Blocks grip the round legs of a spraying drone to carry its tank and its pump. Design one block that does for both. Datum: the leg's axis, 25 mm tube.

At four places it faces a tank bracket across the leg. The bracket has M5 threads 18.5 mm either side of the axis; its face stops 0.4 mm short of the axis and it is 50 mm wide. A pin in the bracket already stops sliding, so your block only has to keep it pressed on, with up to 150 N along the leg in a hard landing.

At two more places, two of your blocks face each other. A flat pump plate lies on the back of one, 17 mm from the axis, and M5 bolts at the same spacing go right through to nuts on the other. Pump and plate weigh under a kilo.

Spray, washing and vibration. That makes 480 a year.

One symmetrical block can serve as the tank bracket's outer half and as both halves of the pump's clamp. So there is one part to make and stock.

It is milled from 6061-T6, 50 mm wide and 16 mm along the leg. The profile, with its groove of 12.5 mm radius, is cut in one set-up. The back is flat and 17 mm from the axis, where the pump plate needs it, and leaves 4.5 mm of metal behind the tube.

The front face stops 0.4 mm short of the axis. Two facing halves therefore stay 0.8 mm apart, and the bolts press on the tube instead of closing the blocks on each other.

Two plain 5.5 mm holes, 18.5 mm either side, take the M5 bolts. There is no thread, so a bolt can go into the bracket's thread or on to a nut. The profile's outer corners are rounded 2 mm.

The part in OpenSCAD (millimetres):

```openscad
// Saddle.

$fn = 96;

LEG_D = 25;
CLEAR_5 = 5.5;
SADDLE = [17, 50, 16];
SADDLE_GAP = 0.8;
SADDLE_BOLT = 18.5;
eps = 0.01;

// A flat-bottomed hole, down from the origin.
module drilled(d, depth) {
    translate([0, 0, -depth])
        cylinder(d = d, h = depth + eps);
}

module saddle_outline() {
    high = SADDLE[0];
    wide = SADDLE[1];
    difference() {
        offset(r = 2) offset(delta = -2)
            translate([SADDLE_GAP / 2, -wide / 2])
                square([high - SADDLE_GAP / 2, wide]);
        circle(d = LEG_D);
    }
}

module saddle() {
    difference() {
        translate([0, 0, -SADDLE[2] / 2])
            linear_extrude(SADDLE[2])
                saddle_outline();
        for (y = [-SADDLE_BOLT, SADDLE_BOLT])
            translate([SADDLE[0], y, 0])
                rotate([0, 90, 0])
                    drilled(CLEAR_5, SADDLE[0]);
    }
}

saddle();
```
